A model helicopter's flybar needs a small wing at each end to damp the rotor. The bar is a 2 mm steel rod whose last 12 mm carry an M2 thread, starting 119 mm from the mast's axis. The wing must work equally well right way up and inverted. It needs at least 13 cm² of area, and it should sit so that its lift hardly twists the bar. It may weigh 7 g at most. At 2,600 rpm that weight pulls on the thread with roughly 75 N, and the wing will also touch grass now and then. Its angle is set by hand at assembly, then locked with a drop of glue on the thread. There are two per machine, so 1,600 a year, from a mould without slides.

Flying both ways up calls for a symmetric section. That also suits a two-part mould: parted on the chord, both halves draw freely. PA6 with 30% glass is stiff and tough enough for grass.

The paddle is 57 mm long with a 26 mm chord, close to 14.7 cm² after its corners are rounded. At 4 mm thick it weighs about 5.8 g and pulls 0.0058 × 0.1475 × 272² = 63 N.

The bar enters 7.5 mm behind the nose, at 29% of the chord. That is near the quarter-chord line where the lift acts, and also where the section is thickest, so about 1 mm of plastic remains above and below the thread. The M2 hole is tapped 13 mm deep in a jig, as the mould has no slide, and takes all 12 mm of the bar's thread. The trailing edge is 0.7 mm thick, so that it fills.

The part in CadQuery (millimetres):

```python
"""Paddle. The origin is on the bar's axis at the paddle's inner end, 119 mm from the mast's axis; X runs outward, and the nose is at -Y."""

from math import sqrt
import cadquery as cq

PITCH = {1.6: 0.35, 2: 0.4, 2.5: 0.45, 3: 0.5}  # ISO metric coarse threads
flybar_half = 131
paddle_start, paddle_length = 119, 57
paddle_chord, paddle_t = 26, 4


def tapped(d, depth):
    """A blind tapped hole running along +X from the origin, with its tap drill's cone at the end."""
    core, full_depth = d - PITCH[d], depth + 2 * PITCH[d]
    section = [
        (0, 0),
        (0, d / 2),
        (depth, d / 2),
        (depth, core / 2),
        (full_depth, core / 2),
        (full_depth + 0.3 * core, 0),
    ]
    return cq.Workplane("XY").polyline(section).close().revolve(360, (0, 0), (1, 0))


def aerofoil_points(chord, thickness, nose, edge):
    """The upper side of a symmetric section as (y, z), from its nose at y = -nose to a tail of thickness edge."""
    shares = [(k / 16) ** 2 for k in range(17)]
    shape = lambda s: 5 * (0.2969 * sqrt(s) - 0.126 * s - 0.3516 * s ** 2 + 0.2843 * s ** 3 - 0.1036 * s ** 4)
    return [(s * chord - nose, (thickness - 0.3 * edge) * shape(s) + s * edge / 2) for s in shares]


def aerofoil(chord, thickness, nose, edge, start):
    """The closed section, drawn on the YZ plane at x = start."""
    upper = aerofoil_points(chord, thickness, nose, edge)
    lower = [(y, -z) for y, z in reversed(upper)]
    rise = upper[1][1]
    run, fall = upper[-1][0] - upper[-2][0], upper[-1][1] - upper[-2][1]
    knots = list(range(17))
    return (
        cq.Workplane("YZ", origin=(start, 0, 0))
        .spline(upper, tangents=[(0, rise), (run, fall)], parameters=knots, scale=False)
        .lineTo(*lower[0])
        .spline(lower, tangents=[(-run, fall), (0, rise)], parameters=knots, scale=False)
        .close()
    )


paddle_thread = flybar_half - paddle_start
paddle_nose = 7.5

# The outline seen from above, with three rounded corners
planform = (
    cq.Workplane("XY", origin=(0, -paddle_nose - 0.2, -paddle_t))
    .box(paddle_length, paddle_chord + 0.4, 2 * paddle_t, centered=False)
    .edges("|Z and <X and <Y").fillet(3)
    .edges("|Z and >X and <Y").fillet(6)
    .edges("|Z and >X and >Y").fillet(4)
)

paddle = (
    aerofoil(paddle_chord, paddle_t, paddle_nose, 0.7, -1)
    .extrude(paddle_length + 2)
    .intersect(planform)
    .cut(tapped(2, paddle_thread + 1))
)

result = paddle
```
